The chest of a service robot leans and bows about two axes that cross in one point. This part joins them. Distances are from that point.

- Lean axis, fore and aft: two 12 x 28 x 8 mm ball bearings, on journals that reach from 28 in to 20 mm. They stand on a post whose arms begin at 29 mm. Swing 10° each way.
- Bow axis, across: two 25 x 37 x 7 mm ball bearings, on journals from 24 in to 17 mm. They are fixed to cheeks at 28 mm, with nuts that stand inward to 26 mm. Swing 15° forward, 10° back.
- Below, the post leaves 42 mm.
- Load: 30 kg of chest plus two rams pulling down with 630 N each, about 1,550 N.
- Indoors; 150 a year.

Four bearings facing outward from one point ask for a block with a seat in each of four faces. It measures 56 x 48 x 46 mm, which leaves 1 mm to the post's arms and 2 mm to the nuts on the cheeks.

The 37 mm seats set the height: 4.5 mm of metal remains above and below them. A 32 mm bore runs right through between them, takes out weight, and leaves a 2.5 mm shoulder behind each bearing. The 28 mm seats stop short of that bore, with at least 3 mm of wall.

Half of 1,550 N on a 28 x 8 mm seat is only 3.5 MPa, so 6061-T6 aluminium is ample. It is squared and bored on the mill. The seats are masked when the block is anodised, to keep their fit.

CAD program (OpenSCAD, mm):

```openscad
// Waist cross.

$fn = 96;
eps = 0.01;

SIDES = [-1, 1];  // right, left
// bore, outside, width
BEARING_6001 = [12, 28, 8];
BEARING_6805 = [25, 37, 7];
CROSS_X = 28;  // half sizes
CROSS_Y = 24;
CROSS_Z = 23;

// Bearing seat with a chamfered mouth at z = 0, going up along z.
module seat(bearing) {
    r = bearing[1] / 2;
    deep = bearing[2];
    rotate_extrude()
        polygon([[0, -eps], [r + 0.4, -eps], [r + 0.4, 0], [r, 0.4], [r, deep], [0, deep]]);
}

// Recess behind the bearing that keeps its inner ring free.
module relief(bearing) {
    deep = bearing[2];
    translate([0, 0, deep - eps])
        cylinder(r = bearing[1] / 2 - 2.5, h = 1 + eps);
}

difference() {
    cube([2 * CROSS_X, 2 * CROSS_Y, 2 * CROSS_Z], center = true);

    rotate([90, 0, 0])
        cylinder(d = 32, h = 2 * (CROSS_Y + 1), center = true);

    for (s = SIDES) {
        translate([0, s * CROSS_Y, 0])
            rotate([s * 90, 0, 0])
                seat(BEARING_6805);

        translate([s * CROSS_X, 0, 0])
            rotate([0, -s * 90, 0]) {
                seat(BEARING_6001);
                relief(BEARING_6001);
            }
    }
}
```
